We need the gear on the column shaft of a large gear hobbing machine. It takes the main motor's power from a pinion and also drives a second gear that keeps the work table in step.

Datum is the column shaft's axis, which is horizontal.
- Pinion: axis 348 mm directly above, module 8, 35 teeth, 80 mm wide.
- Driven gear: axis 416 mm directly below, module 8, 52 teeth, 80 mm wide.
- Both have 20 degree straight teeth and lie in the same plane as ours.
- Shaft: 60 mm seat for an 18 x 11 mm parallel key, with a 70 mm shoulder behind. A spacer in front will be cut to suit.

The highest steady torque is 863 N m at about 500 rpm, for cuts that can last over a day. An oil jet reaches the teeth. Twelve a year.

The centre distances and mating teeth settle the count: 416 x 2/8 - 52 = 52 teeth, 432 mm over the tips.

Tooth force is only 863/0.208 = 4.1 kN, so the teeth don't set the width. The key does. At the shaft's surface it carries 863/0.03 = 28.8 kN. A 70 mm round-ended key has 52 mm of straight flank, standing 4 mm into the hub, so it presses with 138 MPa. A 50 mm key would give 225 MPa. I therefore make the gear 80 mm wide right through, which also matches both mates.

It is a plain disc without a separate hub or web, turned from 31CrMoV9. The 18 mm keyway is broached and the teeth are hobbed. Nitriding gives a hard flank for long running with little distortion, so only the bore is ground afterwards. The teeth are cut 0.32 mm thin for backlash.

The model, in FreeCAD:

```python
"""Main gear. The column shaft's axis, horizontal in the machine, is z here; the origin lies on it, midway across the face."""

import math

import FreeCAD as App
import Part
from FreeCAD import Vector

PRESSURE_ANGLE, BACKLASH, HOB_CORNER = 20, 0.04, 0.2  # in modules: the backlash off each tooth, and the radius at the tip of the cutter
m, z, face = 8, 52, 80  # module, teeth, face width


def polar(r, degrees):
    return r * math.cos(math.radians(degrees)), r * math.sin(math.radians(degrees))


def tooth_flank(m, z):
    """The curves of a flank from root to tip, as (radius, half angle in degrees): the fillet that the hob leaves, and the involute."""
    pitch, pressure = m * z / 2, math.radians(PRESSURE_ANGLE)
    base, tip = pitch * math.cos(pressure), pitch + m
    involute = lambda a: math.tan(a) - a
    half = lambda r: math.degrees((math.pi / 2 - BACKLASH) / z + involute(pressure) - involute(math.acos(base / r)))
    corner, sunk, blend = HOB_CORNER * m, (1.25 - HOB_CORNER) * m, []
    for tilt in ((math.pi / 2 - pressure) * (k / 4) ** 0.7 for k in range(5)):
        rolled = sunk * math.tan(tilt)
        u, v = rolled + corner * math.sin(tilt), pitch - sunk - corner * math.cos(tilt)
        blend.append((math.hypot(u, v), half(pitch) + math.degrees((sunk * math.tan(pressure) + corner / math.cos(pressure) + rolled) / pitch - math.atan(u / v))))
    start = blend[-1][0]
    flank = [(r, half(r)) for r in (start + (tip - start) * (k / 4) ** 1.5 for k in range(5))]
    return [blend[:-1] + flank[:1], flank]


def toothed_wire(z, flank, point):
    """The outline of z teeth; point(radius, angle) places a point of it."""
    edges, (root, foot), (tip, land) = [], flank[0][0], flank[-1][-1]
    blend, involute = flank

    def arc(*points):
        edges.append(Part.Arc(*(point(r, a) for r, a in points)).toShape())

    for middle in (360 * k / z for k in range(z)):
        arc(*((r, middle - a) for r, a in (blend[0], blend[2], blend[4])))
        arc(*((r, middle - a) for r, a in (involute[0], involute[3], involute[4])))
        arc(*((tip, middle + a) for a in (-land, 0, land)))
        arc(*((r, middle + a) for r, a in (involute[4], involute[3], involute[0])))
        arc(*((r, middle + a) for r, a in (blend[4], blend[2], blend[0])))
        arc(*((root, middle + a) for a in (foot, 180 / z, 360 / z - foot)))
    return Part.Wire(edges)


def teeth(m, z, span):
    """A toothed disc with a tooth on +x."""
    rim = toothed_wire(z, tooth_flank(m, z), lambda r, a: Vector(*polar(r, a), span[0]))
    return Part.Face(rim).extrude(Vector(0, 0, span[1] - span[0]))


d = 60
width, depth = 18, 4.4  # DIN 6885: width, depth in hub

wheel = teeth(m, z, (-face / 2, face / 2))
bore = Part.makeCylinder(d / 2, 3 * face, Vector(0, 0, -1.5 * face))
keyway = Part.makeBox(d / 2 + depth, width, 3 * face, Vector(0, -width / 2, -1.5 * face))

result = wheel.cut(bore).cut(keyway)
Part.show(result)
```
